Compressed air at up to 6 bar runs through this part from a receiver on the side of a press to the clutch valve on its top. Take the middle of the receiver's port face as datum, with x towards the valve and z up. That port faces -y. The valve's port lies at x 638, y -31, z 518 mm and faces -x. Both are Rp3/4 and take 14 mm of thread. The receiver is an upright cylinder of 89 mm radius about x 0, y 99 mm, and the crown's top plate, which must be cleared, begins at x 212 mm with its upper face at z 441 mm. The clutch must fill quickly, and the press shakes. Yearly need: 24.

The run turns four times, and every screwed elbow would be a restriction and a possible leak on a shaking machine. So I bend it from one length of 3/4 inch S235 pipe, 26.9 x 2.9 mm, about 1.17 m long. The bore is 21 mm.

All bends have a 55 mm centre-line radius, about twice the diameter, so one tool does them. From the receiver the pipe turns up, slants inwards to x 83, y -31 mm, rises again and turns level into the valve. The slant brings it into line with the valve's port. It passes 52 mm from the receiver and 63 mm above the top plate, room for a spanner.

Both ends have R3/4 threads on straight lengths. A bent pipe can't be turned into two ports, so a union has to be let into it when it is fitted. It is painted against rust.

The model, in OpenSCAD:

```openscad
// Tank pipe, drawn where it stands in the press: the middle of the receiver's port face is at x -598, y 151, z 2020.

$fn = 96;

SHAFT_Z = 2012;
PORT_D = 26.44;
PIPE_D = 26.9;
PIPE_WALL = 2.9;
PIPE_R = 55;
THREAD_L = 14;
HOSE_ANGLE = 33;
HOSE_CORNER = 128;
PIPE_ANGLE = 56;
PIPE_REACH = 550;
PIPE_Z = SHAFT_Z + HOSE_CORNER * sin(HOSE_ANGLE)
         + PIPE_REACH * sin(PIPE_ANGLE);
VALVE_X = 100;
VALVE_Y = 120;
VALVE = 120;
TANK_X = -598;
TANK_Y = 250;
TANK_Z = 1950;
TANK_D = 178;
TANK_PORT = 70;
TANK_PIPE = [
    [TANK_X, TANK_Y - TANK_D / 2 + 4, TANK_Z + TANK_PORT],
    [TANK_X, 70, TANK_Z + TANK_PORT],
    [TANK_X, 70, 2180],
    [-515, VALVE_Y, 2260],
    [-515, VALVE_Y, PIPE_Z],
    [VALVE_X - VALVE / 2 + THREAD_L, VALVE_Y, PIPE_Z]
];
BEND_STEP = 2; // degrees per facet along a bend

function unit(v) = v / norm(v);

// Stations [point, direction] along the arc that rounds a corner.
function bend(before, corner, after, radius) =
    let (
        u = unit(corner - before),
        v = unit(after - corner),
        angle = acos(u * v),
        inward = unit(v - (u * v) * u),
        start = corner - radius * tan(angle / 2) * u,
        steps = ceil(angle / BEND_STEP)
    )
    [for (i = [0 : steps])
        let (a = angle * i / steps)
        [start + radius * (sin(a) * u + (1 - cos(a)) * inward),
         cos(a) * u + sin(a) * inward]];

// Turns w, square to u, by the shortest way that takes u to v.
function turn(w, u, v) = w - (w * v) / (1 + u * v) * (u + v);

// Sideways direction at station i, carried along the pipe without twist.
function side(line, i) =
    i == 0 ? unit(cross(line[0][1], [0, 0, 1]))
           : turn(side(line, i - 1), line[i - 1][1], line[i][1]);

function ring(station, across, r) =
    let (up = cross(station[1], across))
    [for (j = [0 : $fn - 1])
        let (a = 360 * j / $fn)
        station[0] + r * (cos(a) * across + sin(a) * up)];

// Pipe with both ends turned down to end_d over end_l.
module bent_pipe(points, d, wall, radius, end_d, end_l) {
    last = len(points) - 1;
    u = unit(points[1] - points[0]);
    v = unit(points[last] - points[last - 1]);
    line = concat(
        [[points[0], u], [points[0] + end_l * u, u]],
        [for (i = [1 : last - 1])
            for (s = bend(points[i - 1], points[i], points[i + 1], radius)) s],
        [[points[last] - end_l * v, v], [points[last], v]]
    );
    n = len(line);
    sides = [for (i = [0 : n - 1]) side(line, i)];

    // [station, radius]: out along the skin, back through the bore
    loop = concat(
        [[0, end_d / 2], [1, end_d / 2]],
        [for (i = [1 : n - 2]) [i, d / 2]],
        [[n - 2, end_d / 2], [n - 1, end_d / 2]],
        [for (i = [n - 1 : -1 : 0]) [i, d / 2 - wall]]
    );
    rings = len(loop);

    polyhedron(
        points = [for (s = loop)
            for (p = ring(line[s[0]], sides[s[0]], s[1])) p],
        faces = [for (k = [0 : rings - 1])
            for (j = [0 : $fn - 1])
                let (
                    here = k * $fn,
                    next = ((k + 1) % rings) * $fn,
                    m = (j + 1) % $fn
                )
                for (f = [[here + j, next + j, next + m],
                          [here + j, next + m, here + m]]) f],
        convexity = 10
    );
}

bent_pipe(TANK_PIPE, PIPE_D, PIPE_WALL, PIPE_R, PORT_D, THREAD_L + 4);
```
